Finished springs drop through a gate in a grinder's table and slide down a chute to the operator. This part closes one side of the chute, and one is needed on each side. Sizes are from the underside of the table top and the inner face of the front apron.

- Chute floor: 6 mm steel, 192 mm wide. Its underside rises from 425 mm down at the apron to 285 mm down at 258 mm behind it. There it turns straight up to the table top.
- The floor has no other support than its two sides.
- The apron's lowest edge, left of the chute, is 425 mm down. Nothing may hang below that.
- The table's opening is 160 mm wide, over the middle of the chute.
- A batch is 28 springs of 0.185 kg, 50 x 80 mm, which fall about 400 mm. Other springs are up to 250 mm long.
- 80 a year.

Each side has two tasks: it carries the floor, and it keeps bouncing springs in the chute. A low side board would need extra hangers, and springs could jump over it. So I let one plate fill the whole height between floor and table top.

It is 6 mm S235, cut by laser, welded in, and relieved and painted with the table. The plate is 258 mm long, 425 mm high at the apron and 285 mm at the back. Its lower edge follows the floor's underside and ends level with the apron's lowest edge, so nothing projects below that.

Strength does not set the thickness: a whole batch weighs 28 x 0.185 = 5.2 kg, or 51 N. With 6 mm the plate matches the floor that is welded to it.

The floor fits between the two plates, which leaves 16 mm beside the table's opening on each side. The plate is flat and has no holes or bends, so the same cut serves left and right.

CAD program (CadQuery, mm):

```python
"""Chute cheek.

y runs back from the apron, whose inner face is at y = mouth; z runs up, and the table top's underside is at z = UNDER_Z.
"""

import math
import cadquery as cq

TABLE_FRONT = -612
TABLE_Z = 970
FRONT_X = 250
APRON_T = 10
TABLE_T = 20
UNDER_Z = TABLE_Z - TABLE_T
EAR_Z = (525, 865)
PLATE_Y = -250
FACET_Y = (TABLE_FRONT - PLATE_Y - FRONT_X) / math.sqrt(2)  # the apron's outer face at the chute
CHUTE_BACK = -165
CHUTE_KNEE = 665
CHUTE_T = 6

mouth = FACET_Y + APRON_T
result = (
    cq.Workplane("YZ")
    .polyline([(mouth, EAR_Z[0]), (CHUTE_BACK, CHUTE_KNEE), (CHUTE_BACK, UNDER_Z), (mouth, UNDER_Z)])
    .close()
    .extrude(CHUTE_T)
)
```
